This is the top deck of an octocopter's hub: it closes the arm clamps and carries the electronics. Measure from the hub's centre.

- Eight arms, 45° apart, the first 22.5° off the nose. Each has clamps 8 x 34 mm at radii 54 and 98, with M3 bolts 27 mm apart (500 N each) and 3 mm pegs 13.5 apart.
- An M3 screw enters each arm from above at radius 98, and needs a thread in the deck.
- M3 posts stand on 45 mm and 118.8 mm squares; M3 dome feet at radius 99, ahead, astern and abeam.
- Battery sockets, 34 mm athwart by 12, pass down through it 75 mm to each side.
- Three 2.8 mm motor leads per arm rise at radius 30, with a 1.2 mm lamp lead beside them at the two rearmost arms; a 1.2 mm aerial lead passes 81 forward, 59 to starboard.
- Four leads to the gimbal and computer, up to 2.4 mm thick, pass down 76 forward, their centres within 9 mm of the centreline.
- Thrust: 15 N per arm at radius 500.
- Low mass; 60 a year.

It is a flat part with over ninety holes, so it is laser cut from 1.5 mm 6061-T6 and anodised. The disc is 212 mm across. The outer clamps' corners reach radius 103.4, so they bear fully with 2.6 mm to spare.

A 1.5 mm sheet would hold only three turns of M3, so the arm screws get clinch nuts in 4.2 mm holes. 6061-T6 is soft enough for them. Clamp bolts pass through 3.4 mm holes and the pegs sit in 3.2 mm ones.

Mass comes out where no clamp bears: four windows between arms, a 28 x 14 mm slot over each arm between its two clamps, four 16 mm round holes at radius 69, and a 40 mm centre hole. The battery sockets pass through the two side windows, which are lengthened to leave 0.5 mm at each end. The front window also passes the leads to the gimbal and computer, 6 mm clear of its edges.

Each set of motor leads has a 15 x 8 mm oval. That leaves room for a rubber grommet, since a cut edge would chafe the insulation.

The model, in CadQuery:

```python
"""Upper hub plate, its underside on z = 0. The nose points to -x, starboard is +y."""

from math import cos, radians, sin, tan
import cadquery as cq

THIN = 1.5
M3_CLEAR = 3.4
ROTORS = 8
FIRST_ARM = 157.5
ARM_PITCH = 360 / ROTORS
HUB_R = 106
CLAMP_RADII = (54, 98)
CLAMP_BOLTS = 27
CLAMP_PEGS = CLAMP_BOLTS / 2
PEG_HOLE = 3.2
WINDOW_IN = 63
WINDOW_OUT = 90
WINDOW_RIB = 12
GROMMET_WALL = 1
BRACKET_SCREW_R = 99
CLINCH_HOLE = 4.2
XT60_R = 75
XT60_FLANGE = (34, 12, 4)
AERIAL_AT, AERIAL_LEAD = (-81, 59), 2
STACK_PITCH = 45
POWER_POST_R = 84
LEAD_SLOT_R = 30
LEAD_SLOT = (13, 6)


def polar(r, angle, across=0):
    a = radians(angle)
    return r * cos(a) - across * sin(a), r * sin(a) + across * cos(a)


def corners(x, y):
    return [(x, y), (-x, y), (-x, -y), (x, -y)]


ARM_ANGLES = [FIRST_ARM + k * ARM_PITCH for k in range(ROTORS)]
CLAMP_HOLES, PEG_HOLES = ([polar(r, a, t * apart / 2) for a in ARM_ANGLES for r in CLAMP_RADII for t in (-1, 1)] for apart in (CLAMP_BOLTS, CLAMP_PEGS))
ARM_SCREWS = [polar(CLAMP_RADII[1], a) for a in ARM_ANGLES]
STACK_HOLES = corners(STACK_PITCH / 2, STACK_PITCH / 2)
POWER_POSTS = corners(*polar(POWER_POST_R, 45))


def hub_window(inner=WINDOW_IN):
    """The lightening window between two arms, toward +x."""
    half = lambda x: x * tan(radians(ARM_PITCH / 2)) - WINDOW_RIB / cos(radians(ARM_PITCH / 2))
    return (
        cq.Workplane("XY")
        .polyline([(inner, -half(inner)), (WINDOW_OUT, -half(WINDOW_OUT) + 4), (WINDOW_OUT, half(WINDOW_OUT) - 4), (inner, half(inner))])
        .close()
        .extrude(THIN)
        .edges("|Z")
        .fillet(4)
    )


plate = cq.Workplane("XY").circle(HUB_R).circle(20).extrude(THIN)
for angle in range(0, 360, 90):
    plate = plate.cut(hub_window().rotate((0, 0, 0), (0, 0, 1), angle))

plate = (
    plate
    # the battery sockets drop through
    .pushPoints([(0, -XT60_R), (0, XT60_R)])
    .slot2D(XT60_FLANGE[0] + 1, XT60_FLANGE[1] + 1, 90)
    .cutBlind(THIN)
    .polarArray(69, 45, 360, 4)
    .circle(8)
    .cutBlind(THIN)
    .polarArray(76, FIRST_ARM, 360, ROTORS)
    .slot2D(28, 14)
    .cutBlind(THIN)
    .polarArray(LEAD_SLOT_R, FIRST_ARM, 360, ROTORS)
    .slot2D(LEAD_SLOT[0] + 2 * GROMMET_WALL, LEAD_SLOT[1] + 2 * GROMMET_WALL, 90)
    .cutBlind(THIN)
    .pushPoints(CLAMP_HOLES + STACK_HOLES + POWER_POSTS + [polar(BRACKET_SCREW_R, a) for a in range(0, 360, 90)])
    .circle(M3_CLEAR / 2)
    .cutBlind(THIN)
    .pushPoints([AERIAL_AT])
    .circle(AERIAL_LEAD / 2 + GROMMET_WALL)
    .cutBlind(THIN)
    .pushPoints(ARM_SCREWS)
    .circle(CLINCH_HOLE / 2)
    .cutBlind(THIN)
    .pushPoints(PEG_HOLES)
    .circle(PEG_HOLE / 2)
    .cutBlind(THIN)
)

result = plate
```
